A rotating brush, 150 mm across its bristles, throws water off as it scrubs a facade, and this guard must keep it from a 500 mm propeller that runs on the side away from the glass. Two pillars with M5 threads carry it, 533 mm apart; their ends lie 88 mm from the brush's axis, away from the glass, and 20 mm further up the arms, which lean toward the glass by 20°. The brush turns freely inside it, the load is spray and moving air, the weight hangs on sprung arms and should be small, and 20 are made a year.

Three flat facets follow the brush closely enough, and each bend also stiffens the long span between the pillars. I cut the blank from 1.5 mm polypropylene by laser and bend it hot over a form, with 4 mm inside radii. It does not corrode, and weighs about 0.57 × 0.155 m × 1.35 kg/m² = 0.12 kg.

The middle facet is 40 mm high and lies flat on the pillars. Above it a 70 mm roof reaches over the brush toward the glass. As the arms lean, the roof ends up rising at 20° toward the glass, so water inside it runs back and down. The 45 mm skirt below is bent by 20° and so hangs plumb, and drips from its edge.

The bristles pass the skirt with just under 8 mm to spare, the roof with 12 mm and the middle facet with 13 mm. At 572 mm the hood is wider than the propeller's sweep, and leaves almost 17 mm outside each 5.5 mm screw hole.

The model, in FreeCAD:

```python
"""Hood. Keeps the spray off the propeller; its origin lies on the roller's axis."""

import math
import FreeCAD as App
import Part
from FreeCAD import Vector

WIDTH = 500
BOSS_HEAD = 1.5
CLEAR = {3: 3.4, 4: 4.5, 5: 5.5, 6: 6.6, 8: 8.4}
ARM_LEAN = 20
SHOULDER_L = 30
ARM_X = WIDTH / 2 + BOSS_HEAD + SHOULDER_L / 2
STAY_Z = 20
HOOD_W, HOOD_T, HOOD_R, HOOD_FACET, HOOD_SKIRT, HOOD_ROOF, HOOD_ROOF_ANGLE = 572, 1.5, 88, 40, 45, 70, 50
X = Vector(1, 0, 0)
Y = Vector(0, 1, 0)
SIDES = (-1, 1)


def sin(angle):
    return math.sin(math.radians(angle))


def cos(angle):
    return math.cos(math.radians(angle))


def bent_sheet(points, t, r, width):
    """A sheet that lies to the left of a polyline in YZ, bent with inside radius r, centred on x = 0."""
    line = [Vector(0, y, z) for y, z in points]
    lefts = [X.cross(b - a).normalize() for a, b in zip(line, line[1:])]
    other = [p + (m + n) * (t / (1 + m.dot(n))) for p, m, n in zip(line, lefts[:1] + lefts, lefts + lefts[-1:])]
    outline = line + other[::-1]
    section = Part.Face(Part.makePolygon(outline + outline[:1]))
    section.translate(X * (-width / 2))
    sheet = section.extrude(X * width)
    for k in range(1, len(line) - 1):
        inner, outer = (other[k], line[k]) if lefts[k - 1].cross(lefts[k]).x > 0 else (line[k], other[k])
        for corner, radius in ((inner, r), (outer, r + t)):
            edges = [e for e in sheet.Edges if e.CenterOfMass.distanceToPoint(corner) < 0.001]
            sheet = sheet.makeFillet(radius, edges)
    return sheet


skirt = (-HOOD_R + HOOD_SKIRT * sin(ARM_LEAN), -HOOD_SKIRT * cos(ARM_LEAN))
roof = (-HOOD_R + HOOD_ROOF * sin(HOOD_ROOF_ANGLE), HOOD_FACET + HOOD_ROOF * cos(HOOD_ROOF_ANGLE))
hood = bent_sheet([skirt, (-HOOD_R, 0), (-HOOD_R, HOOD_FACET), roof], HOOD_T, 4, HOOD_W)
for s in SIDES:
    hood = hood.cut(Part.makeCylinder(CLEAR[5] / 2, HOOD_T + 2, Vector(s * ARM_X, -HOOD_R + 1, STAY_Z), Y * -1))

result = hood
Part.show(result)
```
